Staff reach the inside of a black plinth through an opening in its rear wall, 250 x 500 mm with 6 mm corner radii, in an 18 mm board. Design the leaf that closes it, flush with both faces. Datum: the opening's middle, x toward the hinges.

- **Hinges:** two concealed ones with 35 mm cups, 12.5 mm deep, centred at (98.5, ±170) on the inner face. Their 3.5 mm screws lie at x = 92.5, 24 mm above and below each cup's middle. The leaf turns about a line 11.8 mm from the opening's edge and 8.6 mm from the inner face.
- **Lock:** a 19 mm barrel with flats 16 mm apart, at (-85, 0). It must not turn in its hole.

It opens outward to 95 degrees, a few times a year. Its outer face should match the painted wall. One a year.

To lie flush on both faces the leaf is 18 mm thick, in MDF, so it paints like the wall around it. It measures 244 x 494 mm, a 3 mm gap all round, with 3 mm corners to keep the gap even.

The edges need a 2 mm bevel. A square outer corner lies √(8.8² + 9.4²) = 12.9 mm from the turning line, but the opening's edge is only 11.8 mm away, so the door would jam. Bevelled, its farthest point is at 11.6 mm and passes, but only by 0.2 mm, which the paint on leaf and opening can fill. So when the door is hung, shift it 0.5 mm toward the lock with the hinges' side adjustment: the turning line moves with it, which makes the clearance 0.7 mm before paint. Both faces get the same bevel.

The cups leave 5.5 mm of board in front of them, and the 14 mm screw pilots stop 4 mm short of the painted face.

The lock's hole is 19.4 mm wide with flats 16.4 mm apart, which hold the barrel when the key turns.

CAD program (CadQuery, mm):

```python
"""Door."""

import cadquery as cq

BOARD = 18
FIT = 0.2
OPENING, OPENING_R, DOOR_Z = (250, 500), 6, 440  # service door
DOOR_GAP, DOOR_BEVEL = 3, 2
HINGE_HEIGHTS = (DOOR_Z - 170, DOOR_Z + 170)
CUP, CUP_DEEP, CUP_IN = 35, 12.5, 26.5  # standard 35 mm hinge cup; its middle from the opening's edge
CUP_SCREWS = (48, 6)
LOCK_X = -85
LOCK_D = 19
LOCK_FLAT = 16
PILOT = {2.9: 2, 3: 2, 3.5: 2.5, 3.9: 2.7, 4: 2.7}
PILOT_DEEP = 14

CUPS_AT = [(OPENING[0] / 2 - CUP_IN, z - DOOR_Z) for z in HINGE_HEIGHTS]
CUP_SCREWS_AT = [(x - CUP_SCREWS[1], y + side * CUP_SCREWS[0] / 2) for x, y in CUPS_AT for side in (-1, 1)]


def lock_hole():
    """Round, with two flats that keep the barrel from turning."""
    flats = cq.Workplane("XY").center(LOCK_X, 0).rect(2 * LOCK_D, LOCK_FLAT + 2 * FIT).extrude(BOARD)
    return cq.Workplane("XY").center(LOCK_X, 0).circle(LOCK_D / 2 + FIT).extrude(BOARD).intersect(flats)


door = (
    cq.Workplane("XY")
    .rect(*(side - 2 * DOOR_GAP for side in OPENING))
    .extrude(BOARD)
    .edges("|Z")
    .fillet(OPENING_R - DOOR_GAP)
    .faces("<Z or >Z")
    .edges()
    .chamfer(DOOR_BEVEL)
    .cut(lock_hole())
)
door = (
    door.faces(">Z")
    .workplane(origin=(0, 0, BOARD))
    .pushPoints(CUPS_AT)
    .hole(CUP, CUP_DEEP)
    .faces(">Z")
    .workplane(origin=(0, 0, BOARD))
    .pushPoints(CUP_SCREWS_AT)
    .hole(PILOT[3.5], PILOT_DEEP)
)

result = door
```
